The fuel tank of a drone hangs on a tray between two upright frames, and comes out downward for service. Four small lugs, two on each frame, hold the tray up. Datum: the frame's face, on the lug's centre line.
- The frame is 4 mm thick and can be slotted.
- An M4 screw comes up from below, 13 mm from the frame's face, and draws the tray against the lug's flat underside.
- The tank's wall stands 25 mm from the frame's face; stay clear of it.
- Tank and fuel pull down with 140 N in all at 3.8 g, so 35 N a lug.
- The screw is undone often and can't be reached from above.
- Petrol may drip here.
- 240 a year.

A flat plate with a tenon does the whole job, so the lug is laser-cut from 4 mm birch plywood. The tenon is 24 mm wide and as long as the frame is thick. It goes right through the frame and is bonded there, so the load doesn't hang on a butt joint.

The plate is 28 mm wide, which gives a 2 mm shoulder each side to stop it square against the frame. It reaches out 21 mm, 4 mm short of the tank.

At the frame, 35 N × 13 mm = 455 N mm bends a section of 24 × 4 mm, with a modulus of 64 mm³. That is 7 MPa, little for birch plywood.

Since nobody can hold a nut above, the 5.6 mm hole takes a flanged M4 nut that is bonded in from the top. The screw pulls its flange down onto the wood.

The part in CadQuery (millimetres):

```python
"""Tank lug. Its tenon goes through a frame."""

import cadquery as cq

BLIND_NUT_HOLE = 5.6
PLY = 4
LUG_W = 28
LUG_L = 21
LUG_TENON = 24
LUG_SCREW = 13

result = (
    cq.Workplane("XY")
    .moveTo(-LUG_W / 2, 0)
    .lineTo(-LUG_TENON / 2, 0)
    .lineTo(-LUG_TENON / 2, -PLY)
    .lineTo(LUG_TENON / 2, -PLY)
    .lineTo(LUG_TENON / 2, 0)
    .lineTo(LUG_W / 2, 0)
    .lineTo(LUG_W / 2, LUG_L)
    .lineTo(-LUG_W / 2, LUG_L)
    .close()
    .moveTo(0, LUG_SCREW)
    .circle(BLIND_NUT_HOLE / 2)
    .extrude(PLY / 2, both=True)
)
```
